House the lower bearings of a vertical ball screw in a lifting table. The housing stands on a 12 mm steel bed with a 56.6 mm hole; take the bed's top as zero. Two angular contact bearings, 25 × 52 × 15 each, sit one above the other, with the lower one's underside at +4 mm. Below them a 38 mm locknut turns with the screw and reaches down to -5 mm.

A cover of 86 mm diameter closes the top. Its 52 mm spigot must press on the upper outer ring, its flange is at 36.5 mm, and four M6 screws on a 72 mm circle come up through the bed into it. The worst load is 6.3 kN downward, when the payload stands over this screw, plus about 400 N sideways from a belt. Yearly quantity: 480.

Bearing seat, shoulder and locating spigot must share one axis, which makes this a lathe part. C45 gives a stiff, accurate seat and is blackened against rust.

The 52 mm bore runs from +4 to +36 mm. The two bearings fill 30 mm of it, and the cover's spigot enters the last 2 mm. The body ends 0.5 mm below the cover's flange, so the screws clamp the bearings and not the housing.

Below, a 44 mm bore clears the turning locknut by 3 mm all round and leaves a shoulder 4 mm wide under the outer ring. At 6.3 kN the pressure on it is 6,300 / 603 = 10 N/mm². The shoulder lies over the bed's hole, so the 6 mm spigot beneath it helps: together they are 10 mm deep.

The spigot is 56 mm across and only locates roughly, as the bed's hole is laser-cut. The outside matches the cover's 86 mm. Four 6.6 mm holes let the long screws through.

CAD program (FreeCAD, mm):

```python
"""Bearing cartridge."""

import math

import FreeCAD as App
import Part
from FreeCAD import Vector

CARTRIDGE_D = 86
CARTRIDGE_H = 36
CARTRIDGE_PILOT = 56
CARTRIDGE_BOLTS = 72
THRUST_BEARING = (25, 52, 15)
BEARING_FLOOR = 4
CLEAR = {3: 3.4, 4: 4.5, 5: 5.5, 6: 6.6, 8: 9, 10: 11, 12: 13.5}


def drilled(d, points, z):
    return [Part.makeCylinder(d / 2, z + 1.2, Vector(x, y, -0.2)) for x, y in points]


def circle_of(d, count, start=45):
    angles = [math.radians(start + k * 360 / count) for k in range(count)]
    return [(d / 2 * math.cos(a), d / 2 * math.sin(a)) for a in angles]


def bevelled(points):
    """The corners of an outline; a third number on a corner is its chamfer."""
    out = []
    for before, here, after in zip(points[-1:] + points[:-1], points, points[1:] + points[:1]):
        for other in (before, after) if len(here) > 2 else (here,):
            f = here[2] / math.dist(here[:2], other[:2]) if len(here) > 2 else 0
            out.append((here[0] + (other[0] - here[0]) * f, here[1] + (other[1] - here[1]) * f))
    return out


def section(profile):
    """The half section of a round piece, from (radius, z, chamfer) corners."""
    corners = [Vector(r, 0, z) for r, z in bevelled(profile)]
    return Part.Face(Part.makePolygon(corners + corners[:1]))


def turned(profile, holes):
    piece = section(profile).revolve(Vector(0, 0, 0), Vector(0, 0, 1), 360)
    return piece.cut(holes)


CARTRIDGE_BOLT_AT = circle_of(CARTRIDGE_BOLTS, 4)
CARTRIDGE_BORE = 44
CARTRIDGE = [(CARTRIDGE_BORE / 2, -6, 0.5), (CARTRIDGE_PILOT / 2 - 0.02, -6, 0.8), (CARTRIDGE_PILOT / 2 - 0.02, 0), (CARTRIDGE_D / 2, 0, 0.5),
             (CARTRIDGE_D / 2, CARTRIDGE_H, 0.5),
             (THRUST_BEARING[1] / 2, CARTRIDGE_H, 0.8), (THRUST_BEARING[1] / 2, BEARING_FLOOR), (CARTRIDGE_BORE / 2, BEARING_FLOOR)]
CARTRIDGE_HOLES = drilled(CLEAR[6], CARTRIDGE_BOLT_AT, CARTRIDGE_H)

result = turned(CARTRIDGE, CARTRIDGE_HOLES)
Part.show(result)
```
